- Drives the hollow input shaft of a reducer in a robot's forearm joint.
- The shaft is 64 mm outside and 51 mm inside, with six M3 threads on a 57.5 mm circle in its end. That end face is the datum; positive runs toward the reducer.
- A fixed tube of 50 mm passes through shaft and wheel.
- The mating pinion has 52 teeth of module 1.25 and lies 75 mm off the axis. Its teeth reach from -3 to +7 mm.
- Room: 108 mm across, from a plate at -13 mm to screw heads at +13 mm.
- Peak torque 4.9 N m; speed up to 3,500 rpm, both ways, in grease.
- Quantity: 500 a year.

Centre distance and pinion fix the teeth: 2 x 75 / 1.25 - 52 = 68. The tooth force is small, 4.9 / 0.0425 = 115 N, but the pitch line runs at 15.6 m/s. So the wheel is hobbed from 16MnCr5, case-hardened for wear, and ground on its flanks for quiet running.

It sits over the shaft's end like a cap. A register of 64.04 mm, 9 mm deep and ground, centres it on the shaft's outside. A 5 mm web lies against the end face and takes six M3 screws from behind, where they can be reached. The web's bore is 51.5 mm and clears the fixed tube by about 0.8 mm.

The teeth are 14 mm wide, from -5 to +9 mm, so they cover the pinion by 2 mm at each end and need no careful axial setting.

CAD program (CadQuery, mm):

```python
"""J4 wheel. Z is its axis and points toward the reducer; the shaft's end face, the datum, lies at z = 221."""

import math
import cadquery as cq

SLIP = 0.04
LEAD = 0.5  # lead-in chamfer
CLEARANCE = {3: 3.4, 4: 4.5, 5: 5.5, 6: 6.6, 8: 9, 10: 11, 12: 13.5}
J4_BACKLASH = 0.05


def polar(radius, angle):
    return radius * math.cos(math.radians(angle)), radius * math.sin(math.radians(angle))


def gear_outline(module, teeth, backlash, low):
    """Involute teeth of 20 degrees, the first one centred on the x axis."""
    pitch = module * teeth / 2
    root, tip = pitch - 1.25 * module, pitch + module
    radii = [root, (root + tip) / 2, tip]
    outline = cq.Workplane("XY", origin=(0, 0, low))
    for k in range(teeth):
        middle = 360 * k / teeth
        up, down = ([polar(r, middle + way * half_tooth(module, teeth, backlash, r)) for r in radii] for way in (-1, 1))
        outline = outline.lineTo(*up[0]) if k else outline.moveTo(*up[0])
        outline = outline.threePointArc(up[1], up[2]).lineTo(*down[2]).threePointArc(down[1], down[0])
    return outline.close()


def half_tooth(module, teeth, backlash, radius):
    """Half the angle that a tooth takes up at this radius."""
    involute = lambda a: math.tan(a) - a
    pressure = math.acos(min(1, module * teeth / 2 * math.cos(math.radians(20)) / radius))
    return math.degrees((math.pi / 2 - backlash) / teeth + involute(math.radians(20)) - involute(pressure))


J4_MODULE = 1.25
J4_WHEEL_TEETH = 68
J4_GEAR_X = 216
J4_GEAR_WIDTH = 14
J4_SHAFT = 64
J4_TUBE = 50
J4_WHEEL_TIP, J4_SHAFT_END = J4_MODULE * (J4_WHEEL_TEETH + 2), J4_GEAR_X + 5

bore, seat, tip = (J4_TUBE + 1.5) / 2, (J4_SHAFT + SLIP) / 2, J4_WHEEL_TIP / 2
low, high = J4_GEAR_X, J4_GEAR_X + J4_GEAR_WIDTH
J4_WHEEL_PROFILE = [
    (bore, low + LEAD), (bore + LEAD, low),
    (tip - LEAD, low), (tip, low + LEAD),
    (tip, high - LEAD), (tip - LEAD, high),
    (seat + LEAD, high), (seat, high - LEAD),
    (seat, J4_SHAFT_END),
    (bore + LEAD, J4_SHAFT_END), (bore, J4_SHAFT_END - LEAD),
]

# The teeth are drawn at their finished size; hobbing leaves stock on their flanks, which a gear shop grinds off after hardening
teeth = gear_outline(J4_MODULE, J4_WHEEL_TEETH, J4_BACKLASH, J4_GEAR_X).extrude(J4_GEAR_WIDTH)

wheel = (
    cq.Workplane("XZ")
    .polyline(J4_WHEEL_PROFILE)
    .close()
    .revolve(360, (0, 0), (0, 1))
    .copyWorkplane(cq.Workplane("XY", origin=(0, 0, J4_SHAFT_END)))
    .polarArray(57.5 / 2, 0, 360, 6)
    .hole(CLEARANCE[3])
    .intersect(teeth)
)

result = wheel
```
